A child fits this crank pin by hand, and can take it out to move it to another hole. Heights are from the top of the crank disc. The hole is 3.2 mm wide and 4 mm deep, with a lead-in that widens it to 3.8 mm over its top 0.3 mm, and a keyway 1.4 mm wide that reaches 2.45 mm from its axis; below a roof at −2.9 mm the keyway opens into a pocket that lets a key turn 60° clockwise. The pin drives a plate 4 mm thick through a cross slot, 4.25 mm wide at its lower face and opening upward by 0.6° a side. That plate runs 0.2 mm above the disc, may rise another 0.5 mm, and must not lift off. It pushes with up to 30 N while the disc turns anticlockwise at 61 rpm, indoors. Yearly need: 100,000.

Bending where the hole's lead-in ends, 0.3 mm below the disc's face, decides this pin. The push acts up to 3 mm above that, so a solid 3.22 mm section sees 30 × 3 / 3.3 = 27 MPa, which ABS bears. A split snap end would give up that solid section, so the pin locks with a lug instead.

The lug is 1.2 mm wide, reaches 2.3 mm from the axis and turns under the pocket's roof with 0.05 mm to spare. The slot's drag on the pin changes direction during each turn, so friction in the hole has to keep the lug shut; that is to be tested. The shank is 3.16 mm, with a 1.1 mm land of 3.22 mm, whose lower 0.8 mm makes it finger tight.

The neck is 4 mm thick and tapers by the same 0.6° as the slot, so it bears over the plate's full height. At 4.7 mm long it leaves the 0.5 mm of lift under a 9.2 mm domed head. One slide in the mould forms the top of the lug.

CAD program (FreeCAD, mm):

```python
"""Medium peg. The crank pin: a solid shank that bears all round, and a lug that turns under the roof of the disc's pocket.
Origin under the head, 4.7 mm above the top of the disc. DISC_TOP, SLIDER_TOP and the names in _Z are heights from the floor."""

import math
import FreeCAD as App
import Part
from FreeCAD import Vector

RIB = 1.2
RIB_DRAFT = 0.6
LEAD_IN = 0.3
CLIP_LIFT = 0.5  # how far the slider, the plate that this pin drives, may rise
SNUG = 0.04
DISC_TOP = 34.2
LUG_R = 2.3
LUG_W = 1.2
LUG_Z = (30.35, 31.25)
SLIDER_Z = DISC_TOP + 0.2
SLIDER_H = 4
SLIDER_TOP = SLIDER_Z + SLIDER_H
CLIP_Z = SLIDER_TOP + CLIP_LIFT
PEG_D = 3.2
PEG_SHOULDER = 4
BARB_W = 1.8
PEG_HEAD_D = 9.2
PEG_HEAD_H = 3.1
PEG_DOME = 0.8
MEDIUM_NECK, MEDIUM_GRIP, MEDIUM_LAND = CLIP_Z - DISC_TOP, 0.02, 1.1  # finger tight on a short land


def rib(length, width, root, tip, angle=RIB_DRAFT):
    """A drafted rib or window, with these sizes at its root."""
    height = abs(tip - root)
    inset = height * math.tan(math.radians(angle))
    x, z = length / 2, width / 2
    # a wedge tapers along y, so it is turned to stand along z
    wedge = Part.makeWedge(-x, 0, -z, -z + inset, -x + inset, x, height, z, z - inset, x - inset)
    wedge.rotate(Vector(0, 0, 0), Vector(1, 0, 0), math.copysign(90, tip - root))
    wedge.translate(Vector(0, 0, root))
    return wedge


def boss(d, root, tip, angle=RIB_DRAFT):
    """A drafted boss or cored hole, d across at its root."""
    height = abs(tip - root)
    tip_r = d / 2 - height * math.tan(math.radians(angle))
    return Part.makeCone(d / 2, tip_r, height, Vector(0, 0, root), Vector(0, 0, tip - root))


def pin(d, root, tip):
    """A straight pin with a lead-in at its tip."""
    axis = Vector(0, 0, tip - root)
    lead_z = tip - math.copysign(LEAD_IN, tip - root)
    shank = Part.makeCylinder(d / 2, abs(lead_z - root), Vector(0, 0, root), axis)
    lead = Part.makeCone(d / 2, d / 2 - 0.8 * LEAD_IN, LEAD_IN, Vector(0, 0, lead_z), axis)
    return shank.fuse(lead)


def peg_head(core_d):
    """A domed head, cored from below round a stem of core_d, with two ribs across the core."""
    head = Part.makeCylinder(PEG_HEAD_D / 2, PEG_HEAD_H + 2 * PEG_DOME)
    dome_r = (PEG_HEAD_D**2 / 4 + PEG_DOME**2) / (2 * PEG_DOME)
    head = head.common(Part.makeSphere(dome_r, Vector(0, 0, PEG_HEAD_H + PEG_DOME - dome_r)))
    rim = [e for e in head.Edges if abs(e.CenterOfMass.z - PEG_HEAD_H) < 0.01]
    head = head.makeFillet(0.3, rim)
    head = head.cut(boss(core_d + 2.4, 0, PEG_HEAD_H - RIB, 3))
    return head.fuse(rib(core_d + 3, BARB_W + 0.2, PEG_HEAD_H - RIB, 0)).removeSplitter()


def lug(bottom, top):
    """A lug to the +x side, with a round end."""
    y = LUG_W / 2
    x = math.sqrt(LUG_R**2 - y**2)
    sides = Part.makePolygon([Vector(x, y, bottom), Vector(0, y, bottom), Vector(0, -y, bottom), Vector(x, -y, bottom)])
    end = Part.Arc(Vector(x, -y, bottom), Vector(LUG_R, 0, bottom), Vector(x, y, bottom)).toShape()
    return Part.Face(Part.Wire(sides.Edges + [end])).extrude(Vector(0, 0, top - bottom))


tip, lug_top = (z - DISC_TOP - MEDIUM_NECK for z in LUG_Z)
land = Part.makeCylinder((PEG_D + MEDIUM_GRIP) / 2, MEDIUM_LAND, Vector(0, 0, -MEDIUM_NECK - MEDIUM_LAND))

part = peg_head(PEG_SHOULDER)
part = part.fuse(boss(PEG_SHOULDER, -MEDIUM_NECK, PEG_HEAD_H - RIB, -RIB_DRAFT)).removeSplitter()
part = part.fuse(pin(PEG_D - SNUG, -MEDIUM_NECK, tip)).removeSplitter()
part = part.fuse(land).removeSplitter()
part = part.fuse(lug(tip, lug_top)).removeSplitter()

result = part
Part.show(result)
```
